A carbon-fibre drag sleeve has to hang from the rotor shaft of a vacuum pump at 90,000 rpm. This hub carries it. Take heights from the shaft's 18 mm collar, on which the hub stands.

- Shaft: 14.035 mm seat, chilled for fitting.
- Sleeve: 60 mm outside, 57 mm inside, from -18 to 12 mm. It must run true, with 0.25 mm to a fixed 60.5 mm bore that ends at 13 mm.
- First bladed disc: stands on the hub at 14 mm with an 18 mm collar.
- Fixed parts: a grooved ring inside the sleeve ends at 5.5 mm; a vane row with a 19 mm bore starts at 15 mm.

The rotor's lower balance plane is here. M2 x 2.5 mm screws are fitted from below, through one 4.5 mm hole in the base, 21 mm from the axis. Through the same hole a pin must hold the rotor while its nut is tightened. The hub sees backing vacuum and up to 120 °C. Yearly need: 1,500.

At 60 mm and 1,500 turns a second the rim runs at 283 m/s. A solid disc with a small bore then sees about 0.83 x 2,810 x 283² = 187 MPa, so I use 7075-T6, which yields near 500 MPa cold and still roughly 300 MPa after long heat at 120 °C. The hub is turned, and its 14 mm bore honed for a 0.035 mm shrink on the shaft. Chilling takes only about 0.025 mm off the seat, so the hub is also warmed to 120 °C, which opens its bore by 0.033 mm. At speed the web's bore opens by 14 x 187 / 71,700 = 0.037 mm and lets go of the shaft. The thin 18 mm collar below the web holds the hub: spin widens it by only 0.003 mm, and 120 °C by 0.019 mm more than the steel, so about 0.013 mm of the shrink is left at its lower end.

The web is 6.5 mm thick and starts 1 mm above the fixed inner ring. The sleeve pushes up against a 60 mm lip. Just below the lip, a land 1.5 mm wide is 0.05 mm oversize and centres the sleeve. Below that, the hub is 0.08 mm smaller a side, which leaves room for epoxy. A full-length tight fit would scrape the adhesive away.

Twelve M2 threads on a 42 mm circle face down, so each can be turned over the access hole. Two 3 mm holes between them take the holding pin. All are blind, so gas cannot bypass the sleeve through the web.

The part in FreeCAD (millimetres):

```python
"""Drag hub, built up from z = 0 on the shaft's collar.

Heights named _Z and _TOP run from the underside of the pump's base, 67 mm below that collar.
"""

import FreeCAD as App
import Part
from FreeCAD import Vector
import math

EDGE = 0.2  # broken edges
M2 = 2, 0.4, 1.6  # diameter, pitch, core
SHAFT_D = 14
HUB_Z, HUB_D, WEB_Z, WEB_TOP = 67, 18, 73.5, 80
SLEEVE_D = 60
SLEEVE_BORE = 57
SLEEVE_TOP = 79
LAND_W, LAND_FIT, BOND_GAP = 1.5, 0.05, 0.08  # a land centres the sleeve; below it lies the epoxy
BALANCE_HOLES = 12
HUB_CIRCLE = 42
HUB_DEPTH = 4
HOLD_D, HOLD_AT = 3, 180 / BALANCE_HOLES  # for the pin that holds the rotor while its nut is turned
BLADE_GAP = 1
LOW_Z = 82


def stepped(origin, *steps, bore=False):
    """Turned contour as (diameter, z above origin), from steps of (diameter, top[, chamfer])."""
    way, points, low = -1 if bore else 1, [], 0
    for i, (d, top, *given) in enumerate(steps):
        c, high = given[0] if given else EDGE, top - origin
        proud = [c > 0 and (not 0 <= j < len(steps) or way * (d - steps[j][0]) > 2 * c) for j in (i - 1, i + 1)]
        points += [(d - 2 * way * c, low), (d, low + c)] if proud[0] else [(d, low)]
        points += [(d, high - c), (d - 2 * way * c, high)] if proud[1] else [(d, high)]
        low = high
    return points


def section(outside, inside):
    """Half section between two contours, to revolve."""
    points = [Vector(d / 2, 0, z) for d, z in outside + inside[::-1]]
    return Part.Face(Part.makePolygon(points + points[:1]))


def tapped(thread, depth, at):
    d, pitch, core = thread
    hole = Part.makeCylinder(d / 2, depth, at)
    return hole.fuse(Part.makeCylinder(core / 2, depth + 3 * pitch, at))


def around(count, start=0):
    """Places on the hub circle at the web's underside."""
    angles = [math.radians(start + i * 360 / count) for i in range(count)]
    r = HUB_CIRCLE / 2
    return [Vector(r * math.cos(a), r * math.sin(a), WEB_Z - HUB_Z) for a in angles]


def drag_hub_contours():
    top, bond, land = LOW_Z - BLADE_GAP, SLEEVE_BORE - 2 * BOND_GAP, SLEEVE_BORE + LAND_FIT
    outside = stepped(HUB_Z, (HUB_D, WEB_Z), (bond, SLEEVE_TOP - LAND_W), (land, SLEEVE_TOP, 0), (SLEEVE_D, WEB_TOP), (HUB_D, top))
    step = SLEEVE_TOP - LAND_W - HUB_Z
    outside[outside.index((bond, step))] = bond, step - 0.5  # lead-in
    return outside, stepped(HUB_Z, (SHAFT_D, top), bore=True)


hub = section(*drag_hub_contours()).revolve(Vector(0, 0, 0), Vector(0, 0, 1), 360)

# The holes go up into the web from its underside
for at in around(BALANCE_HOLES):
    hub = hub.cut(tapped(M2, HUB_DEPTH, at))
for at in around(2, HOLD_AT):
    hub = hub.cut(Part.makeCylinder(HOLD_D / 2, HUB_DEPTH, at))

result = hub
Part.show(result)
```
